- Front wall of the lower half of a wooden tool case, 560 mm long. The case is carried by it.
- Datum: outer face, bottom edge, mid-length; x along, z up.
- Lid rim meets it at z 65.
- End walls: six fingers each, 4.9 high and 10 long, 10 apart, the lowest centred at z 7.5.
- Floor panel: 6 thick, underside at z 6, its edge 5.5 behind the outer face.
- Two tool racks, 18 thick, at x ±65. Their square tongues run from z 12 to 40 and end 6.2 behind the outer face; above them the racks butt against the wall up to z 48.
- Handle: M4 screws at x ±46.5, z 43.5, each pulled outward with 150 N.
- Latches: 2.5 mm rivets at x ±219, z 40 and 52.5. Each pair is pulled up with 240 N, 420 N at worst.
- Heated rooms to damp buildings.
- 3,000 a year.

The wall is pulled outward by the handle and upward by the latches, and hands both loads to its neighbours through glue. I make it of 10 mm oak, grain lengthwise, routed from planed strip.

Six gaps of 5.1 mm at each end take the end walls' fingers with 0.1 mm a side for glue. The floor's groove is 6.2 mm high and 5 mm deep, so half the wall remains. It stops 6.9 mm short of each end and doesn't show outside.

The rack housings are 18.2 mm wide and 4 mm deep. A cutter leaves their upper corners round, so they run on to z 46, past the square tongues; the racks' shoulders cover that end.

The handle holes are 4.5 mm, clear for M4. The rivet holes are 2.5 mm. At worst a rivet bears with 210 / (2.5 × 10) = 8.4 MPa on the oak. The outer corners have a 4 mm radius.

The model, in CadQuery:

```python
"""Base front."""

import cadquery as cq

length = 560
base_h = 65
wall, finger, glue_line = 10, 5, 0.1
corner_r = 4
rim_break = 0.5
fit = 0.2  # play in the groove and the housings
panel_t = 6
groove_z = 6
groove_depth = 5
rack_x = 65
rack_t = 18
rack_h = 36
housing_depth, housing_r, shoulder = 4, 6, 8
rivet_d = 2.5
bolt_clear = 4.5
handle_z, handle_pitch = 43.5, 93
latch_x = 219
rivet_pitch = 12.5
pin_z = 58.5
plate_rivet = 6
latch_holes = [(s * latch_x, pin_z - plate_rivet - i * rivet_pitch) for s in (-1, 1) for i in (0, 1)]
handle_holes = [(s * handle_pitch / 2, handle_z) for s in (-1, 1)]
outside, inside = cq.Workplane("XZ"), cq.Workplane("XZ", origin=(0, wall, 0))

# Middles of the gaps between the wall's fingers
gap_heights = [(row + 0.5) * finger for row in range(1, base_h // finger, 2)]

# A wall along x with its outer face on y = 0 and fingers at both ends
board = (
    cq.Workplane("XY")
    .box(length, wall, base_h, centered=(True, False, False))
    .edges("|Z and <Y")
    .fillet(corner_r)
    .faces(">Z")
    .edges("not >Y")
    .chamfer(rim_break)
)
gaps = (
    outside
    .pushPoints([(s * length / 2, z) for s in (-1, 1) for z in gap_heights])
    .rect(2 * wall, finger + glue_line)
    .extrude(-wall)
)

groove = (
    inside
    .center(0, groove_z + (panel_t + fit) / 2)
    .slot2D(length - 2 * wall + panel_t + fit, panel_t + fit)
    .extrude(groove_depth)
)

housing_h = panel_t + rack_h - shoulder + housing_r
housings = (
    inside
    .pushPoints([(x, groove_z + housing_h / 2) for x in (-rack_x, rack_x)])
    .rect(rack_t + fit, housing_h)
    .extrude(housing_depth)
    .edges("|Y")
    .fillet(housing_r)
)

board = board.cut(gaps).cut(groove).cut(housings)

# Holes in the outer face
board = board.copyWorkplane(outside).pushPoints(latch_holes).hole(rivet_d, wall)

result = board.copyWorkplane(outside).pushPoints(handle_holes).hole(bolt_clear, wall)
```
